A spring-driven gear wheel throws this part through 45 degrees, and it turns the switch's rotor on the same axis, insulated from the metal drive. With z measured from the rotor's side of the case, the rotor offers a plug 4 mm long with eight teeth, 17 mm across the roots and 20.6 over the tips, one of them 4.8 mm wide and the others 3.4, and the wide one points straight ahead when the switch is off; the case has a 26.4 mm bore from z = 0 to 2. The wheel has a 12.2 mm bore from z = 27 in a collar of 10 mm radius, and round that a pocket, z 27 to 32 and out to 20.5 mm, nearly 90 degrees wide behind the axis; ahead of the axis a second gear leaves only 7 mm of radius from z = 8 on. Stops 22.5 degrees below and 67.5 degrees above straight back reach in to 16 mm radius up to z = 12 and take up to 2 J a throw, the hand may push 5 Nm against a stuck rotor, and 30,000 are needed a year.

The torque has to pass the second gear, so it goes round the back: a dog 45 degrees wide and 20 mm in radius runs from z = 2.2 to 31.8 and reaches 4.8 mm into the wheel's pocket. In a pocket of nearly 90 degrees that leaves about 45 degrees of lost motion. Ahead of the axis only a spindle 13.8 mm across remains.

I mould it in flame-retardant glass-filled polyamide, which insulates, and core the dog out to walls of about 2.8 mm so that it cools evenly. It strikes the stops near its foot, so a collar 110 degrees wide and 10 mm high braces it there. At 15.5 mm radius the collar clears the stops by 0.5 mm.

A pilot about 12 mm across centres the wheel, and a ring-shaped gap round it takes the wheel's collar. The splined socket is 4.5 mm deep for the 4 mm plug. Fatigue at the dog's root is still to be tested.

The model, in FreeCAD:

```python
"""Driver."""

from math import asin, cos, degrees, radians, sin, tan
import FreeCAD as App
import Part
from FreeCAD import Vector

DRAFT, WALL, PLAY = 0.6, 2, 0.2
JOURNAL_R = 13
SPLINE_ROOT, SPLINE_TIP, SPLINE_WIDTH, MASTER_WIDTH, SPLINE_LENGTH = 8.5, 10.3, 3.4, 4.8, 4
CASE = 18
GEAR_BACK = 14
HUB_R = 10
SPINDLE_R, PILOT_R, DOG_R, DOG_ANGLE, DOG_BACK = 6.9, 5.9, 20, 45, 9
DOG_WALL_HEIGHT = 10
DOG_COLLAR_R = 15.5
DOG_COLLAR_ANGLE = 110


def narrowing(height):
    """How far the mould's draft moves a wall inwards over a height."""
    return height * tan(radians(DRAFT))


def polar(radius, angle, z=0):
    return Vector(radius * cos(radians(angle)), radius * sin(radians(angle)), z)


def sector(radius, angle, height, z):
    """A drafted sector around -X, with its corner on the axis at the base."""
    corners = [Vector(0, 0, z), polar(2 * DOG_R, 180 - angle / 2, z), polar(2 * DOG_R, 180 + angle / 2, z)]
    triangle = Part.Face(Part.makePolygon(corners + corners[:1]))
    # leaning the wedge outwards drafts both of its sides
    wedge = triangle.extrude(Vector(-narrowing(height) / sin(radians(angle / 2)), 0, height))
    return Part.makeCone(radius, radius - narrowing(height), height, Vector(0, 0, z)).common(wedge)


def pocket_outline(radius, z):
    """The dog's sector, 3.6 inwards and then grown by the radius of its corners."""
    inner_r = DOG_R - 3.6
    side = 90 - DOG_ANGLE / 2
    corner = 180 - DOG_ANGLE / 2 + degrees(asin(3.6 / inner_r))
    middle = (side + corner) / 2
    apex = Vector(-3.6 / sin(radians(DOG_ANGLE / 2)), 0, z)
    upper, lower = polar(inner_r, corner, z), polar(inner_r, -corner, z)

    def arc(centre, r, *angles):
        return Part.Arc(*[centre + polar(r, angle) for angle in angles]).toShape()

    return Part.Wire([
        arc(apex, radius, -side, 0, side),
        Part.LineSegment(apex + polar(radius, side), upper + polar(radius, side)).toShape(),
        arc(upper, radius, side, middle, corner),
        arc(Vector(0, 0, z), inner_r + radius, corner, 180, -corner),
        arc(lower, radius, -corner, -middle, -side),
        Part.LineSegment(lower + polar(radius, -side), apex + polar(radius, -side)).toShape(),
    ])


def spline(play, height):
    """Eight teeth; one is wider, so that a pole couples in one position only."""
    root, tip, inset = SPLINE_ROOT + play, SPLINE_TIP + play, narrowing(height)
    teeth = []
    for n in range(8):
        half = (SPLINE_WIDTH if n else MASTER_WIDTH) / 2 + play
        tooth = Part.makeWedge(4 - play, 0, -half, -half + inset, 4 - play,
                               tip, height, half, half - inset, tip - inset)
        tooth = tooth.rotated(Vector(0, 0, 0), Vector(1, 0, 0), 90)
        teeth.append(tooth.rotated(Vector(0, 0, 0), Vector(0, 0, 1), n * 45))
    return Part.makeCone(root, root - inset, height).multiFuse(teeth).removeSplitter()


floor, shoulder, end = SPLINE_LENGTH + 0.5, CASE + DOG_BACK - PLAY, CASE + GEAR_BACK - PLAY
base = WALL + PLAY

points = [(0, 0), (JOURNAL_R, 0), (JOURNAL_R, base), (JOURNAL_R + 1, base), (JOURNAL_R + 0.9, floor + 0.7),
          (JOURNAL_R - 1, floor + 2.5), (SPINDLE_R + 1, floor + 2.5), (SPINDLE_R, floor + 3.5), (SPINDLE_R - 0.2, shoulder),
          (PILOT_R + 0.1, shoulder), (PILOT_R - 0.1, 2 * CASE - 0.5), (0, 2 * CASE - 0.5), (0, 0)]
section = Part.Face(Part.makePolygon([Vector(x, 0, z) for x, z in points]))
body = section.revolve(Vector(0, 0, 0), Vector(0, 0, 1), 360)

# the dog leaves room for the hub around the pilot
dog = sector(DOG_R, DOG_ANGLE, end - base, base)
dog = dog.cut(Part.makeCone(HUB_R + 0.4, HUB_R + 0.6, 2 * CASE - 0.5 - shoulder, Vector(0, 0, shoulder)))

# a collar braces the dog where it strikes its stops
collar = sector(DOG_COLLAR_R, DOG_COLLAR_ANGLE, DOG_WALL_HEIGHT, base)
collar = collar.cut(Part.makeCone(JOURNAL_R - 1.2, JOURNAL_R - 1.2 + narrowing(DOG_WALL_HEIGHT),
                                  DOG_WALL_HEIGHT, Vector(0, 0, base)))

driver = body.fuse(dog).fuse(collar).removeSplitter()

pocket_floor = floor + 2.5
pocket = Part.makeLoft([pocket_outline(0.8 - narrowing(end - pocket_floor), pocket_floor),
                        pocket_outline(0.8, end)], True, True)
driver = driver.cut(pocket)

driver = driver.cut(spline(0.08, floor))

bore_r, bore_depth = PILOT_R - 2.5, 2 * CASE - 3
driver = driver.cut(Part.makeCone(bore_r, bore_r - narrowing(bore_depth), bore_depth))

result = driver.removeSplitter()
Part.show(result)
```
